Please draw the large toothed wheel of a toy gear pair.

It turns on a hammered peg, the datum, whose springy shank is up to 16.9 mm across.
- Its partner is a small wheel 55.5 mm away: 10 teeth, tips at 22.5 mm radius, roots at 13.9, slim straight-sided teeth rounded 1.5 mm at the tip.
- This wheel should turn more slowly, at about 1.4 to one, and either may drive.
- An upright panel stands 45 mm from the peg's axis. Leave a few millimetres there.
- The layer is 5 mm thick.

A child's finger drives it, and the axles are loose. The colour should be bright. One per set: 20,000 a year.

For 1.4 to one against ten teeth I need fourteen. At 55.5 mm between axles, tips at 39.6 mm radius clear the partner's roots by 2.0 mm, and roots at 32.5 clear its tips by 0.5. The wheel is then 79 across and passes the panel with 5.4 mm to spare.

The two wheels' tooth spacings do not match exactly, and the axles are loose, so straight flanks could catch at their corners. I crown them to an 18 mm radius, which lets the contact roll over a curve. Tips are rounded 1.5 mm, and roots 2.2, just over the radius of a 4 mm cutter. Smooth running at the paint's real friction is still to be tested.

The eye is 17 mm. I use 5 mm plywood, whose crossed plies hold teeth in every direction, where solid wood would shed those across the grain. The wheel is routed, tumbled and painted.

The part in CadQuery (millimetres):

```python
"""Green gear."""

from math import cos, radians, sin
import cadquery as cq

PLY = 5
PEG_EYE = 17
LARGE_GEAR = (14, 40, 30.5, 2.2, 18)
TIP_R = 1.5


def polar(r, angle, centre=(0, 0)):
    return centre[0] + r * cos(radians(angle)), centre[1] + r * sin(radians(angle))


def gear(teeth, point, notch, root_r, flank_r, eye):
    """A star with rounded points and notches, and crowned or straight flanks."""
    corners = [polar(notch if i % 2 else point, i * 180 / teeth) for i in range(2 * teeth)]
    star = cq.Workplane("XY").moveTo(*corners[0])
    for end in corners[1:] + corners[:1]:
        star = star.radiusArc(end, -flank_r) if flank_r else star.lineTo(*end)
    return (
        star.close()
        .extrude(PLY)
        .edges("|Z")
        .filter(lambda e: e.Center().Length < notch + 1)
        .fillet(root_r)
        .edges("|Z")
        .filter(lambda e: e.Center().Length > point - 1)
        .fillet(TIP_R)
        .faces(">Z")
        .workplane(origin=(0, 0, PLY))
        .hole(eye)
    )


result = gear(*LARGE_GEAR, PEG_EYE)
```
